Needed: the front half of a toy robot's right arm, 100,000 a year. The arm is rigid; it swings from the shoulder, and a child poses it by hand.

From the shoulder axis at the toy's middle, in mm, with -x outward, -y forward and z up the arm:

- Shoulder hub: an 11 square from x -52.4 to -56, with a 16.4 flange beyond it. It passes up to 0.15 N m, or 0.8 N m when the arm is forced against the end of its swing, and has a lead through its middle.
- Rear half: the seam runs through (y, z) = (0, 0), (9.5, -30), (-8.5, -61.5) and (-8.5, -90). It has screw seats 4.8 across at (x, z) = (-65, -17) and (-68.5, -51), for 2.2 x 6.5 screws through 1.5.
- Hand: an oval neck of 18.8 x 17.6 at x -68.8, y -8.5, z -67.5, with a flange 0.8 proud starting 1.7 higher.
- A 3 mm lamp above the hand, its 3.8 collar resting at z -61.7, with two leads of 0.8.
- Black trim plate on the front, with two pegs of 2.4 x 3.5 at x -64.5, z -3.5 and -9.5.
- Pull on the hand: 90 N.

A bent arm split on a flat plane would leave undercuts at elbow and forearm, so the edge of this half follows the bent seam, and the mould still opens straight. It is injection moulded in white ABS with a general wall of 1.6.

The hub's square is gripped by a seat deepened to 3.3, with its flange behind it. The seat's flanks stand square to the seam, so that a twist does not prise the halves apart.

At the cuff, a floor 1.6 thick holds half of the hand's flange. A thin rib above it has half of a 3.1 hole that locates the lamp. A bulkhead 2 thick, 30 below the shoulder, keeps the elbow round and passes the leads through a 4.2 hole.

Two bosses take 5 mm of screw each from behind, which keeps screw heads off the front. The trim plate lies in a recess 0.5 deep, with two peg sockets of 2.46 for glue. A small stud and a dimple complete the face.

The model, in build123d:

```python
"""Arm front right."""

import math
from functools import cache
from build123d import *

FRONT, REAR = -1, 1                     # the side of the seam that a half shell lies on
WALL = 1.6
DRAFT = 0.7
SHUT_OFF = 4                            # lean of a face where the two halves of a mould shut on each other
SMALL = dict(d=2.2, length=6.5, head=4.2, high=1.83, pilot=1.76, boss=4.6, hole=2.5, well=4.8, floor=1.5)
PEG_D = 2.4
PEG_LONG = 3.5
SUNK = 0.5
ARM_SEAM = [(-30, 0), (0, 0), (30, 9.5), (61.5, -8.5), (90, -8.5)]          # distance down, y of the seam
SHIELD_ROWS = [(-19, 63.5, 69.6, 2.2), (-15, 58.5, 71.8, 7), (-9, 54.8, 74.6, 10.8), (-2, 52.9, 75.4, 12.8), (7, 52.8, 75.8, 13.2), (14.5, 53.6, 76.4, 13.1), (21.5, 54.6, 77.1, 12.7), (27.5, 55.6, 77.7, 12.3)]
SHIELD = [(48, -26), (85, -26), (85, 23), (67.6, 23), (65.8, 14, 5), (64.6, 3.2, 3), (48, 3.2)]
ELBOW_ROWS = [(20, 56.4, 76.2, 10), (30, 56.8, 76.8, 10.4), (47, 58.6, 78.2, 11)]
FOREARM_ROWS = [(32, 56, 80.6, 13.2), (46, 56.2, 81, 13.2), (61.5, 56.6, 81, 12.2)]
FOREARM = [(50, -70), (90, -70), (90, -34.5), (77, -34.5, 1), (75, -38, 2), (50, -46)]
CUFF_ROWS = [(61.5, 57, 80.6, 11.8), (62.3, 56.5, 81.1, 12.3), (68.5, 56.8, 80.8, 12)]
ARM_PLATE = [(56.8, -20.5, 3), (60, -24.8, 2), (65.2, -18.8, 2), (70.6, -22.8, 1.2), (72.4, -20.4, 2), (71.8, 7.4, 3), (69.2, 11.6, 1.4), (66.9, 7.8, 3), (65.4, 0.6, 3), (56.3, 1.4, 2.5)]
ARM_DIMPLE, ARM_STUD = (65.4, 22.8), (65.6, 32)
CAP_ROWS = [(-12, 64, 72.6, 6), (0, 58, 77, 11.4), (11, 62, 75.4, 8)]       # the blunt cap on the outside of the shoulder
BARREL_R, BARREL_X, BARREL_Z = 11, 61, 2.2                                  # the bulge between the end of the shoulder stub and the fin
ARM_PEGS, ARM_SCREWS = [(64.5, -3.5), (64.5, -9.5)], [(65, 17), (68.5, 51)]
STUB_D, STUB_X = 22, 52.4
ELBOW_WALL = 2.6
WRIST_X, WRIST_S, WRIST = 68.8, 67.5, (9.4, 8.8)
SQUARE = 11
SQUARE_X = 55.7


def spot(axis, u, v, h):
    """The point at (u, v) across an axis and h along it."""
    return Vector({"x": (h, u, v), "y": (u, h, v), "z": (u, v, h)}[axis])


def tan(degrees):
    return math.tan(math.radians(degrees))


def polar(r, degrees):
    return r * math.cos(math.radians(degrees)), r * math.sin(math.radians(degrees))


def between(table, at):
    """Straight-line reading of a table of rows whose first column rises."""
    a, b = next(((a, b) for a, b in zip(table, table[1:]) if at <= b[0]), table[-2:])
    return [p + (q - p) * (at - a[0]) / (b[0] - a[0]) for p, q in zip(a[1:], b[1:])]


def rect(u0, u1, v0, v1, r=0):
    return [(u0, v0, r), (u1, v0, r), (u1, v1, r), (u0, v1, r)]


def contour(outline, axis, h, inset=0):
    """A closed wire of lines and arcs through corners (u, v) or (u, v, radius), moved inward by inset."""
    points = [Vector(p[0], p[1]) for p in outline]
    sense = math.copysign(1, sum(a.cross(b).Z for a, b in zip(points, points[1:] + points[:1])))
    corners = []
    for k, p in enumerate(points):
        come, go = (p - points[k - 1]).normalized(), (points[(k + 1) % len(points)] - p).normalized()
        turn = math.atan2(come.cross(go).Z, come.dot(go))
        left = Vector(-come.Y - go.Y, come.X + go.X).normalized()
        tip = p + left * (sense * inset / math.cos(turn / 2))
        r = outline[k][2] if len(outline[k]) > 2 else 0
        if r:
            r = max(r - inset * sense * math.copysign(1, turn), 0.2)
            run = r * abs(math.tan(turn / 2))
            corners.append([tip - come * run, tip + left * math.copysign(r / math.cos(turn / 2) - r, turn), tip + go * run])
        else:
            corners.append([tip])
    corners = [[spot(axis, p.X, p.Y, h) for p in c] for c in corners]
    edges = []
    for c, following in zip(corners, corners[1:] + corners[:1]):
        if len(c) > 1:
            edges.append(Edge.make_three_point_arc(*c))
        edges.append(Edge.make_line(c[-1], following[0]))
    return Wire(edges)


def block(outline, axis, h0, h1, draft=DRAFT, inset=0):
    """An outline drawn along an axis from h0 to h1, narrowing by the draft."""
    if not draft:
        return Solid.extrude(Face(contour(outline, axis, h0, inset)), spot(axis, 0, 0, h1 - h0))
    return Solid.make_loft([contour(outline, axis, h0, inset), contour(outline, axis, h1, inset + abs(h1 - h0) * tan(draft))], ruled=True)


def turned(profile, axis="z", u=0, v=0):
    """A profile of corners (radius, h) or (radius, h, fillet) turned about an axis through (u, v)."""
    way = spot(axis, 0, 0, 1)
    out = spot(axis, *polar(1, 40), 0)
    face = Plane(spot(axis, u, v, 0), x_dir=out, z_dir=out.cross(way)) * Face(contour(profile, "z", 0))
    return Solid.revolve(face, 360, Axis(spot(axis, u, v, 0), way))


def cone(axis, u, v, h0, h1, d, draft=DRAFT):
    """A round of diameter d at h0 that narrows toward h1; a negative draft widens it."""
    return turned([(0, h0), (d / 2, h0), (d / 2 - abs(h1 - h0) * tan(draft), h1), (0, h1)], axis, u, v)


def ball(x, y, z, r):
    return Solid.make_sphere(r).rotate(Axis.Z, 40).translate((x, y, z))


def union(*solids):
    return solids[0].fuse(*solids[1:])


def common(a, b):
    return Compound(a.intersect(b).solids())


def ring(points, steps=None):
    """A smooth closed wire through points."""
    return Wire([Edge.make_spline([Vector(p) for p in points], periodic=True, parameters=steps or list(range(len(points) + 1)))])


def oval_at(degrees, full):
    """The point of a unit outline which lies in a direction: full is 2 for a circle, more for a squarer one."""
    u, v = polar(1, degrees)
    r = (abs(u) ** full + abs(v) ** full) ** (-1 / full)
    return u * r, v * r


def post(screw, axis, u, v, h, reach):
    """A boss that ends at h, and stands on a wall toward reach."""
    return cone(axis, u, v, h, reach, screw["boss"], -DRAFT)


def pilot(screw, axis, u, v, h, reach):
    way = math.copysign(1, reach - h)
    r = screw["pilot"] / 2
    return turned([(0, h - way), (r + 0.3, h - way), (r + 0.3, h), (r + 0.03, h + way * 0.3), (r + 0.03 - abs(reach - h) * tan(0.6), reach), (0, reach)], axis, u, v)


def face_y(solid, x, z, side):
    """Where a line along y leaves a solid on that side."""
    return side * max(side * p.Y for p, _ in solid.find_intersection_points(Axis((x, 0, z), (0, 1, 0))))


def seam_y(s):
    return between(ARM_SEAM, s)[0]


def limb(rows, wall=0, full=2.4, ruled=False, seam=seam_y):
    """A loft down the arm through its rows."""
    points = [oval_at(a, full) for a in range(50, 410, 20)]
    return Solid.make_loft([ring([((x0 + x1) / 2 + ((x1 - x0) / 2 - wall) * u, seam(s) + (deep - wall) * v, -s) for u, v in points]) for s, x0, x1, deep in rows], ruled)


def shield(wall=0):
    return limb(SHIELD_ROWS[1:] if wall > 1 else SHIELD_ROWS, wall, 2.8)


def arm_side(side):
    """All on one side of the arm's bent seam."""
    return block([(y, -s) for s, y in ARM_SEAM] + [(side * 60, -ARM_SEAM[-1][0]), (side * 60, -ARM_SEAM[0][0])], "x", 0, 130, 0)


@cache
def arm_body(side, wall=0):
    """Shoulder stub and barrel, shield with its fin and cap, elbow, forearm and cuff; with a wall, the room inside them."""
    cuff = [(61.5, *FOREARM_ROWS[-1][1:]), (WRIST_S + 1, *FOREARM_ROWS[-1][1:])] if wall else CUFF_ROWS
    with BuildPart() as body:
        add(common(shield(wall), block(SHIELD, "y", -side * 16, side * 24, DRAFT, wall - 0.2)))
        add(turned([(0, STUB_X + wall * 1.4 - 0.2 + bool(wall) * 0.4), (STUB_D / 2 - wall - 0.6, STUB_X + wall * 1.4 + 0.3 * (not wall) + 0.6 * bool(wall), 0 if wall else 1), (STUB_D / 2 - wall, 68), (0, 68)], "x"))
        add(turned([(0, STUB_X + 2.5), (BARREL_R - 3.2 - wall, STUB_X + 2.5), (BARREL_R - wall, BARREL_X, 10), (BARREL_R - 0.8 - wall, 67.5), (0, 67.5)], "x", 0, BARREL_Z))
        add(limb(CAP_ROWS, wall * 1.05, 2, True))
        add(limb(ELBOW_ROWS, wall * ELBOW_WALL / WALL, 2.2, True))
        add(common(limb(FOREARM_ROWS, wall), block(FOREARM, "y", -side * 30, side * 30, DRAFT, wall - 0.3)))
        add(common(limb(cuff, wall, ruled=True), block(rect(40, 100, wall - WRIST_S - 0.17, -40), "y", seam_y(WRIST_S) - side * 14, seam_y(WRIST_S) + side * 14)))
    return body.part


def wrist_ring(z, grow=0, x=0, y=0):
    return ring([(x + (WRIST[0] + grow) * u, y + (WRIST[1] + grow) * v, z) for u, v in (oval_at(a, 2.4) for a in range(50, 410, 20))])


def arm_openings(side):
    """The square seat of the hub, whose flanks stand square to the seam so that they don't prise it open; its mouth, whose edges lean for the mould to shut on; and the wrist."""
    half = SQUARE / 2 + 0.15
    mouth = [contour(rect(STUB_X - 0.1 - lean, STUB_X + 0.5 + lean / 5, -half - 0.05 - lean, half + 0.05 + lean), "y", side * y) for y, lean in ((-3, (half + 3.1) * tan(SHUT_OFF)), (half + 0.1, 0))]
    return [block(rect(STUB_X + 0.3, SQUARE_X + 1, -half, half), "y", -side * 3, side * half, 0.55), Solid.make_loft(mouth, ruled=True),
            Solid.extrude(Face(wrist_ring(-WRIST_S - 2, 0.1, WRIST_X, seam_y(WRIST_S))), (0, 0, 4))]


def arm_half(side):
    skin = arm_body(side, WALL / 2)
    with BuildPart() as half:
        add(arm_body(side))
        add(arm_body(side, WALL), mode=Mode.SUBTRACT)
        add(common(skin, block(rect(50, 90, -62.6, -61.7), "y", seam_y(62) - side, seam_y(62) + side * 16, -DRAFT)))   # rib that holds the lamp
        s, x0, x1, _ = ELBOW_ROWS[1]
        add(common(skin, block(rect(50, 90, -s - 1, -s + 1), "y", seam_y(s) - side, seam_y(s) + side * 14, -DRAFT)))       # bulkhead that keeps the elbow round
        add(common(skin, block(rect(STUB_X, SQUARE_X, -8.6, 12), "y", -side * 4, side * 16, -DRAFT)))                      # deepens the hub's seat
        add(arm_openings(side) + [cone("z", WRIST_X, seam_y(62), -64, -60, 3.1, 0), cone("z", (x0 + x1) / 2, seam_y(s) - 0.3, -s - 2, -s + 2, 4.2, 0)], mode=Mode.SUBTRACT)
        add(arm_side(side), mode=Mode.INTERSECT)
    return half.part


def arm_pegs():
    return [(x, z, face_y(shield(SUNK), x, z, FRONT)) for x, z in ARM_PEGS]


@cache
def make_arm_front_left():
    skin = arm_body(FRONT, WALL / 2)
    with BuildPart() as arm:
        add(arm_half(FRONT))
        add(block(ARM_PLATE, "y", 8, -20, -DRAFT, 0.1).cut(shield(SUNK), arm_side(REAR)), mode=Mode.SUBTRACT)
        stud, dimple = [Vector(x, face_y(arm_body(FRONT), x, -s, FRONT), -s) for x, s in (ARM_STUD, ARM_DIMPLE)]
        add(ball(stud.X, stud.Y + 1.6, stud.Z, 2.6).cut(skin, arm_body(FRONT, WALL)))
        add(ball(dimple.X, dimple.Y - 3.4, dimple.Z, 4), mode=Mode.SUBTRACT)
        bosses = [post(SMALL, "y", x, -s, seam_y(s), -30) for x, s in ARM_SCREWS]
        sockets = [cone("y", x, z, y + PEG_LONG + 1, -30, PEG_D + 2.4, -DRAFT) for x, z, y in arm_pegs()]
        add(common(Compound(union(*bosses, *sockets).solids()), skin))
        add([pilot(SMALL, "y", x, -s, seam_y(s), face_y(arm_body(FRONT, WALL), x, -s, FRONT) + 0.8) for x, s in ARM_SCREWS], mode=Mode.SUBTRACT)
        add([cone("y", x, z, y + PEG_LONG + 2, -30, PEG_D + 0.06, 0) for x, z, y in arm_pegs()], mode=Mode.SUBTRACT)
    return arm.part


result = mirror(make_arm_front_left(), Plane.YZ)
```
